A robot's 10 kg front brush module hangs on two arms; this is the left one, 200 a year. Datum: the pivot, on the face toward the chassis; x forward, y outward, z up.

- Fixed 10 mm pins reach out to y 18.5 at (0, 0) for the pivot and (40, −12.5) for the stop.
- The module swings 5.5 degrees each way; the stop pin must end that. Its height is set by an M6 screw that presses on this pin from above.
- The module must unhook by hand. An M8 × 1 plunger at (20, 0), with a 4 mm pin, locks it to the chassis.
- The module's beam has its face at x 109, with slots for M5 nuts at z 0 and −20 and screws at y 27. A hood tab begins at y 45.
- Load: 49 N down at x 204.
- Wet; the arm gets knocked when a module is set down.

Unhooking by hand decides the outline. An open fork takes the pivot pin, and a bayonet slot the stop pin. The module slides 11 mm forward, which brings the short lower jaw past the pivot and the stop pin over the slot's gate; then it lifts off. In place, the slot is 17.7 mm high around a 10 mm pin, and so ends the swing at 5.5 degrees each way.

All that is one laser cut in 4.76 mm stainless 304, which also gives the plunger enough thread. Two bends outward add a tab for the M6 height screw and a foot, 43 mm deep, for the beam's two screws. The M6 hole starts 1 mm from the tab's bend, which would pull it oval, so it is drilled and tapped after bending.

The screw takes 49 × 204 / 40 = 250 N. The weakest section is the 17 mm strip above the slot; 8 N m there gives about 35 MPa. The screw stands 11 mm off the plate's middle, so it also twists the strip with 250 × 11.1 = 2.8 N m, which adds about 26 MPa of shear. Together that is √(35² + 3 × 26²) = 57 MPa at most, against a yield of about 205 MPa, which leaves much in hand for knocks. The belly below has an oblong opening.

The part in CadQuery (millimetres):

```python
"""Front left arm."""

import math

import cadquery as cq

ARM_T = 4.76  # 304 brush arms and handle brackets
MOUNT_T = 6.35  # 304 mount plates
RELIEF = 2.5  # notch beside a bend that ends inside a blank
CLEAR = {3: 3.4, 4: 4.5, 5: 5.5, 6: 6.6, 8: 9.0}
BEAM_H = 40
SLOT_PITCH = 20
BEAM_Y = 281
PIVOT_X, PIVOT_Z, KNOB_R, STOP_X, STOP_DROP = 303, 92, 20, 40, 12.5  # knob and stop from the pivot
PIN_D = 10
MOUNT_Y, ARM_PLAY = BEAM_Y + MOUNT_T, 0.5  # outer face of a mount plate
ARM_Y = MOUNT_Y + ARM_PLAY
HOOK, JAW, ARM_TOP, LOBE = 11, 5.5, 21, 30  # a module slides out by HOOK and lifts off; the arm's edges above and below the pivot
TAB_TOP = 23
TAB_W = 20
TAB_OUT = 24
JACK_OUT = 13.5
FOOT_OUT, FOOT_SCREW_Y = 43, 315
MODULE_X = 412  # backbone face
LIFT = math.radians(5.5)  # each way: 20 mm at the roller
BONE_Z = 82
BONE_UP, BONE_LOW = BONE_Z + SLOT_PITCH / 2, BONE_Z - SLOT_PITCH / 2
X, Y, Z = cq.Vector(1, 0, 0), cq.Vector(0, 1, 0), cq.Vector(0, 0, 1)


def flange(middle, out, inside, width, t, leg):
    """A right-angle bend and its leg. It starts at middle on the sheet's inner face, heading out, and turns toward inside."""
    r, s = t, math.sqrt(0.5)
    return (
        cq.Workplane(cq.Plane(origin=middle, xDir=out, normal=out.cross(inside)))
        .moveTo(0, -t)
        .threePointArc((s * (r + t), r - s * (r + t)), (r + t, r))
        .lineTo(r + t, r + leg)
        .lineTo(r, r + leg)
        .lineTo(r, r)
        .threePointArc((s * r, r - s * r), (0, 0))
        .close()
        .extrude(width / 2, both=True)
    )


t, reach = ARM_T, MODULE_X - PIVOT_X
top, bend, tab_end = TAB_TOP - 2 * t, reach - 2 * t, STOP_X + TAB_W / 2
high = -12  # top of the foot's bend
r, gate, way = PIN_D / 2 + 0.1, PIN_D / 2 + 0.5, STOP_X - HOOK
roof, sill = [s * STOP_X * math.sin(LIFT) - STOP_DROP * math.cos(LIFT) + s * PIN_D / 2 for s in (1, -1)]

# corners (x, z); a third number rounds the corner
fork = [(tab_end - TAB_W - RELIEF, top), (tab_end - TAB_W - RELIEF, ARM_TOP, 2), (-12, ARM_TOP, 4), (-12, r, 2), (0, r), (0, -r), (-JAW, -r, 2), (-JAW, -LOBE, 10)]
bayonet = [(way - gate, -LOBE, 6), (way - gate, 4 - STOP_DROP, 4), (STOP_X - 3, roof, 4), (STOP_X + 7, roof, 4), (STOP_X + 7, sill, 4), (way + gate, sill, 1.5)]
belly = [(way + gate, -42, 6), (77, -58, 10), (bend, high - BEAM_H), (bend, high), (87, high, 10)]
corners = [*fork, *bayonet, *belly, (tab_end, top)]

part = cq.Workplane("XZ").polyline([c[:2] for c in corners]).close().extrude(-t)
for x, z, size in (c for c in corners if len(c) > 2):
    part = part.edges(cq.selectors.NearestToPointSelector((x, t / 2, z))).fillet(size)

part = part.cut(
    cq.Workplane("XZ")
    .circle(r)
    .moveTo(KNOB_R, 0)
    .circle(8 / 2)
    .moveTo(61, -33)
    .slot2D(20, 15, -30)
    .extrude(-t)
)

part = part.union(flange((STOP_X, t, top), Z, Y, TAB_W, t, TAB_OUT - 2 * t))
part = part.union(flange((bend, t, high - BEAM_H / 2), X, Y, BEAM_H, t, FOOT_OUT - 2 * t))
part = part.union(
    cq.Workplane("XY", origin=(reach - t, 14, high))
    .box(t, FOOT_OUT - 14, TAB_TOP - high, centered=False)
)

part = part.cut(
    cq.Workplane("XY", origin=(STOP_X, JACK_OUT, TAB_TOP)).circle(6 / 2).extrude(-t)
)
part = part.cut(
    cq.Workplane("YZ", origin=(reach, 0, 0))
    .pushPoints([(FOOT_SCREW_Y - ARM_Y, z - PIVOT_Z) for z in (BONE_UP, BONE_LOW)])
    .circle(CLEAR[5] / 2)
    .extrude(-t)
)

result = part
```
